Please design the tube that joins a tonearm's headshell to its pivot block. Distances run forward from the tilt axis.

The block has a bore 8.05 across, with its floor at 17 and its mouth at 27. A trim cone with the same bore covers the tube from 27 to 32.5. The headshell's bore is 6.05 across, open at 206, with its floor at 220.5. The stylus is at 251. Four leads, each 0.5 thick, pass through from end to end, and on through a narrower hole in the floor of each bore.

The tube must be stiff, yet add as little as it can to the mass felt at the stylus: 7 g at most. It is in full view and is touched. The record lies about 16 mm below its axis. 2,000 a year.

Mass counts by the square of its distance from the pivot, so the tube must thin toward the headshell. It is 8 mm across up to 32.5, tapers to 6 mm at 205, and stays 6 mm to its end at 220. Both ends are bonded.

The bore is 4 mm throughout, which takes the leads easily and leaves 2 mm of wall at the root and 1 mm at the tip. The tube weighs 24 g and adds about 5 g at the stylus; untapered it would add nearly 10.

I choose titanium grade 2. At these diameters it is half as stiff again as aluminium, though 1.7 times as heavy, and the 7 g limit allows that.

It is sawn from drawn 8 × 2 tube, its taper turned in light cuts with the tailstock, then polished.

CAD program (CadQuery, mm):

```python
"""Wand. Drawn along z, with the tilt axis at z = 0 and forward toward -z. The taper is turned on a plain tube, thick enough to leave 1 mm of wall at the tip"""

import cadquery as cq

WAND_X, WAND_TAPER_X, WAND_D, WAND_BORE = (-220, -17), (-205, -32.5), (6, 8), 4

result = (
    cq.Workplane("XZ")
    .polyline([
        (WAND_BORE / 2, WAND_X[0]),
        (WAND_D[0] / 2, WAND_X[0]),
        (WAND_D[0] / 2, WAND_TAPER_X[0]),
        (WAND_D[1] / 2, WAND_TAPER_X[1]),
        (WAND_D[1] / 2, WAND_X[1]),
        (WAND_BORE / 2, WAND_X[1]),
    ])
    .close()
    .revolve(360, (0, 0, 0), (0, 1, 0))
)
```
